- Carries the two castors at one end of a waiter robot's base; the same piece, turned round, serves the other end. 240 a year.
- Datum: the robot's axis; x sideways, y negative toward this end, mm. Underside 100 above the floor.
- Castor plates 60 square at (±102, −205), M6 on a 48 square. Up to 165 N each, with the wheel's contact as far out as y = −230.
- M6 posts below: (±166, −158) and (±116, −112) stand on the bottom plate and carry the deck; (±33, −245), at the front end only, hang the anti-tip skid from it. If the laden robot, 64 kg, pitches forward, the skid lands on its edge at y = −263 and pushes the deck up with 314 N a post.
- Skirt brackets below: M5 at (±156, −193), (±149, −209). Sensor bracket below: M4 at (±30, −187).
- A battery 181 wide lifts out past the deck, its outer face at y = −161.
- Leads drop past the deck at |x| up to 20, y −207 to −225.
- The skirt's inside passes (±190, −157), (±155, −223), (±62, −261).

The castors stand outside their posts, so the deck works as a cantilever. At the outer post holes, y = −158, each side has about 70 mm of steel. With 165 N acting 72 mm further out, 6 mm steel sees 165 × 72 / 418 = 28 MPa. The 37 mm strip that ties the two sides together works harder. The wheel's contact lies 96 mm off the slanting line through a side's two posts, and the strip has to keep that side from tipping about this line, which runs 47° off the y axis (cosine 0.68). If the posts themselves don't resist tipping, the strip bends with 165 × 96 / 0.68 = 23,300 N mm; its 37 × 6² / 6 = 222 mm³ then see 105 MPa. S235 yields at 235, so a shock at a sill may double the load, but not much more. It is not enough for a landing on the skid: 314 N a side, 167 mm off the same line, bend the strip with 314 × 167 / 0.68 = 77,100 N mm, which is 347 MPa, and it may stay bent. So the deck must be cut from S700MC, which yields at 700, instead of S235; its shape and thickness stay. The same 6 mm gives the M6 castor screws a full thread, so they go in from below without nuts. The M5 and M4 holes for the brackets are tapped too; the post holes are plain.

It is a flat laser-cut plate. The inner edge forms a bay 204 mm wide, back to y = −168, which the battery passes with 7 mm to spare at its outer face. A notch 44 mm wide in the outer edge lets the leads down to the skirt. Between bay and notch a 37 mm strip ties the two sides together. The outside corners follow the skirt and stay clear of it. Holes that only one end needs are cut in both, so there is one piece to stock.

The part in build123d (millimetres):

```python
"""Castor deck."""

import functools
import math
from bisect import bisect
from itertools import accumulate
from build123d import *

SIDES = (1, -1)  # the robot's left (+x), then its right; it faces -y
WALL = 2.5
BOND = 0.1
SKIRT_R, SKIRT_END = 256, 275  # round sides, flat ends
SKIRT_CIRCLES = [(SKIRT_R - 130, 0, 130), (100, SKIRT_END - 72, 72)]  # centre and radius of the sides and of the corners
SKIRT_ROWS = [(20, 258.5, 1), (50, 257, 1), (80, 255.5, 1), (90, 255, 1), (98, 253, 0.97), (105, 250.5, 0.83), (127, 244, 0.18), (135, 239, 0), (145, 232.5, 0)]
CLEAR = {3: 3.4, 4: 4.5, 5: 5.5, 6: 6.6, 8: 9}
THIN = 2
CASTOR_AT = (102, -205)
CASTOR_H = 100
CASTOR_HOLES = 48
CASTOR_DECK = [(0, -168), (102, -168), (102, -100), (130, -100), (182, -150), (151, -217), (135, -237), (62, -255), (22, -255), (22, -205), (0, -205)]
CASTOR_DECK_T = 6
CASTOR_POSTS = [(166, -158), (116, -112)]
SKID_AT = (33, -245)
GUIDE_SCREWS = 60
GUIDE_FOOT_Y = -187
SKIRT_BRACKET_FOOT = 18
SKIRT_BRACKET_SCREWS = 18
SKIRT_SCREW_AT = (175, -211, 67)  # one at each corner
SKIRT_SPACER = (10, 5.3, 3)  # keeps the bracket clear where the skirt curves in


def curve(rows):
    """Rows as a smooth function of the distance along them that passes through them without overshoot, and the places where to take sections."""
    steps = [math.hypot(b[0] - a[0], max(abs(v - u) for u, v in zip(a[1:], b[1:]))) for a, b in zip(rows, rows[1:])]
    marks = [0, *accumulate(steps)]
    rates = [[(v - u) / h for u, v in zip(a, b)] for a, b, h in zip(rows, rows[1:], steps)]
    slopes = [rates[0], *([2 * p * q / (p + q) if p * q > 0 else 0 for p, q in zip(a, b)] for a, b in zip(rates, rates[1:])), rates[-1]]

    def row(s):
        k = min(max(bisect(marks, s) - 1, 0), len(steps) - 1)
        h = steps[k]
        t = (s - marks[k]) / h
        return [(1 + 2 * t) * (1 - t) ** 2 * a + t * (1 - t) ** 2 * h * p + t * t * (3 - 2 * t) * b + t * t * (t - 1) * h * q for a, b, p, q in zip(rows[k], rows[k + 1], slopes[k], slopes[k + 1])]

    return row, [m + h * i / n for m, h in zip(marks, steps) for n in [max(5, round(h / 4))] for i in range(n)] + [marks[-1]]


@functools.cache
def skirt_reach(a):
    """The skirt's outline from its centre: a band drawn round its side and corner circles."""
    here = math.atan2(abs(math.sin(a)), abs(math.cos(a)))
    normals = [math.radians(k / 4) for k in range(361)]
    return min(max(x * math.cos(n) + y * math.sin(n) + r for x, y, r in SKIRT_CIRCLES) / math.cos(n - here) for n in normals if abs(n - here) < 1)


def skirt_point(row, a):
    z, radius, share = row
    r = radius + share * (skirt_reach(a) - SKIRT_R)
    return Vector(r * math.cos(a), r * math.sin(a), z)


def both_sides(half):
    """A closed outline from its half at +x."""
    return [p for p in half if p[0]] + [p for p in half[-1:] if p[1] != half[-2][1]] + [(-x, y) for x, y in half[::-1] if x] + [p for p in half[:1] if p[1] != half[1][1]]


def outline(half, radius, grow=0):
    with BuildSketch() as sketch:
        with BuildLine():
            Polyline(*both_sides(half), close=True)
        make_face()
        if grow:
            offset(amount=grow, kind=Kind.INTERSECTION)
        if radius:
            fillet(sketch.vertices(), radius)
    return sketch.sketch


def on_skirt(x, y, z, inset=0):
    """The place on the skirt at height z toward (x, y); its z points out and its y up."""
    (row, places), a = curve(SKIRT_ROWS), math.atan2(y, x)
    low, high = places[0], places[-1]
    while high - low > 1e-4:
        s = (low + high) / 2
        low, high = (s, high) if row(s)[0] < z else (low, s)
    along = skirt_point(row(s), a + 0.01) - skirt_point(row(s), a - 0.01)
    rising = skirt_point(row(s + 0.1), a) - skirt_point(row(s - 0.1), a)
    return Plane(skirt_point(row(s), a), along, along.cross(rising)).location * Pos(0, 0, -inset)


def skirt_screws():
    """The front pair, then the rear one."""
    x, y, z = SKIRT_SCREW_AT
    return [on_skirt(u, v, z) for u, v in both_ends([(x, y)])]


def four(x, y):
    return [(sx * x, sy * y) for sx in SIDES for sy in SIDES]


def both(points):
    """Points at +x, then their mirror images."""
    return [(s * x, y) for s in SIDES for x, y in points]


def both_ends(points):
    """Points at the front left and their mirror images, then the same turned to the rear."""
    return [(s * x, s * y) for s in SIDES for x, y in both(points)]


def skirt_seats():
    """Where the skirt's screws enter their brackets."""
    return [place * Pos(0, 0, -WALL - BOND - SKIRT_SPACER[2]) for place in skirt_screws()]


def skirt_brackets():
    """Where each bracket lies under its castor deck, over its screw; x points inward."""
    inside = [Plane(place) for place in skirt_seats()]
    heels = [p.origin + p.y_dir * (CASTOR_H - THIN - p.origin.Z) / p.y_dir.Z for p in inside]
    return [Plane(heel, (-p.z_dir.X, -p.z_dir.Y, 0), (0, 0, 1)).location for p, heel in zip(inside, heels)]


def skirt_bracket_feet():
    return [place * Pos(SKIRT_BRACKET_FOOT, s * SKIRT_BRACKET_SCREWS / 2) for place in skirt_brackets() for s in SIDES]


def plan_of(places):
    return [(place.position.X, place.position.Y) for place in places]


def guide_feet():
    return both([(GUIDE_SCREWS / 2, GUIDE_FOOT_Y)])


def castor_holes(x, y):
    return [(x + u, y + v) for u, v in four(CASTOR_HOLES / 2, CASTOR_HOLES / 2)]


face = outline(CASTOR_DECK, 6)
thickness = CASTOR_DECK_T
holes = [
        (CLEAR[6], both([*CASTOR_POSTS, SKID_AT])), (6, both(castor_holes(*CASTOR_AT))), (5, plan_of(skirt_bracket_feet()[:4])), (4, guide_feet())]

with BuildPart() as plate:
    with BuildSketch():
        add(face)
        for d, places in holes:
            with Locations(*places):
                Circle(d / 2, mode=Mode.SUBTRACT)
    extrude(amount=thickness)

result = plate.part
```
